Close the front end of a hollow arm along which a small nozzle carriage runs, and stop that carriage there. Origin: the arm's end face, mid-width, underside.

- Arm: 25 mm wide, 32 high. Its 1 mm sheet cover has outer top corners of radius 3, and this piece must hold the cover's front end.
- Floor 5 thick, with 3.4 holes 7 behind the end, 3.5 either side of the middle. The inner right wall is 7.5 from the middle.
- A belt wheel 13 across has its axis 9 behind the end, 23 up.
- A rail, 2 left of the middle and 9.3 up, starts 17 behind the end.
- The carriage's front face, from 12.5 to 16.5 up and centred over the rail, must stop 18 behind the end on a push-in rubber bumper: 5 across, 3 high, for a 3 mm hole.
- The carriage's nozzle holder runs 2 outside the arm's left side, from 10 to 20 up. At the stop it reaches to 1 behind the end.
- Stop load: 17 N of motor push, plus 0.14 kg at 0.2 m/s.
- Visible part; 300 a year.

The stop load should go into the arm's floor, not into the thin cover, so the cap has a solid tongue. I mill both in one piece from 6061 and anodise it.

The tongue is 13 mm wide and 15 mm long; with the 3 mm bumper that makes the 18 mm. It stands on the floor and rises to 15.5 mm, 1 mm under the belt wheel. The bumper's hole is 12.5 mm up and 2 mm left of the middle. The bumper then clears the rail by 0.7 mm, and the carriage strikes its upper half.

Two M3 threads run through the tongue's full height above the floor's holes, so the screws enter from below and stay out of sight. Against 17 N they are hardly loaded.

The face is 3 mm thick. Behind it a rim 1.5 mm long and 0.85 mm thick wraps the arm's sides and top with 0.35 mm of play, room for folding error and paint. It is open below. The rim stands out 1.2 mm from the arm's side, so the nozzle holder passes it with 0.8 mm to spare.

CAD program (FreeCAD, mm):

```python
"""Arm cap. Its origin lies on the arm's front end, amid the lower edge."""

import FreeCAD as App
import Part
from FreeCAD import Vector

BUMPER_STEM = 3
BUMPER_HOLE_DEPTH = 4.5
Y_RAIL_TOP = 8  # miniature 7


def row(pitch, count):
    return [(k - (count - 1) / 2) * pitch for k in range(count)]


ARM_W = 25
ARM_H = 32
ARM_FRONT = -296
COVER_T = 1
COVER_R = 2
ANGLE_T = 5
CAP_T, CAP_RIM, CAP_RIM_L, CAP_PLAY = 3, 0.85, 1.5, 0.35
TONGUE_W, TONGUE_L, TONGUE_TOP, TONGUE_CORNER = 13, 15, 15.5, 1
CAP_SCREW_Y, CAP_SCREW_PITCH = -289, 7
Y_RAIL_X = 10.5
RAIL_SEAT = 0.5
Y_BLOCK_TOP = ANGLE_T - RAIL_SEAT + Y_RAIL_TOP
DOWN = Vector(0, 0, -1)
REAR = Vector(0, 1, 0)


def between(xs, ys, zs):
    """A block from edge to edge."""
    return Part.makeBox(xs[1] - xs[0], ys[1] - ys[0], zs[1] - zs[0], Vector(xs[0], ys[0], zs[0]))


def edges_along_y(shape):
    return [e for e in shape.Edges if e.BoundBox.XLength < 0.001 and e.BoundBox.ZLength < 0.001]


def drill(places, out, d, depth):
    return [Part.makeCylinder(d / 2, depth, Vector(*p), out * -1) for p in places]


CAP_SCREWS = [(x, CAP_SCREW_Y - ARM_FRONT, ANGLE_T) for x in row(CAP_SCREW_PITCH, 2)]

half, r, centre = ARM_W / 2 + CAP_PLAY, COVER_R + COVER_T + CAP_PLAY, Y_RAIL_X - ARM_W / 2

cap = between((-half - CAP_RIM, half + CAP_RIM), (-CAP_T, CAP_RIM_L), (0, ARM_H + CAP_PLAY + CAP_RIM))
cap = cap.makeFillet(r + CAP_RIM, [e for e in edges_along_y(cap) if e.CenterOfMass.z > ARM_H])

# the rim holds the cover's front end
pocket = between((-half, half), (0, CAP_RIM_L), (-ARM_H, ARM_H + CAP_PLAY))
pocket = pocket.makeFillet(r, edges_along_y(pocket))
cap = cap.cut(pocket)

tongue = between((-TONGUE_W / 2, TONGUE_W / 2), (0, TONGUE_L), (ANGLE_T, TONGUE_TOP))
tongue = tongue.makeFillet(TONGUE_CORNER, edges_along_y(tongue))
cap = cap.fuse(tongue).removeSplitter()

holes = drill(CAP_SCREWS, DOWN, 3, TONGUE_TOP - ANGLE_T)
holes += drill([(centre, TONGUE_L, Y_BLOCK_TOP)], REAR, BUMPER_STEM, BUMPER_HOLE_DEPTH)
for hole in holes:
    cap = cap.cut(hole)

result = cap
Part.show(result)
```
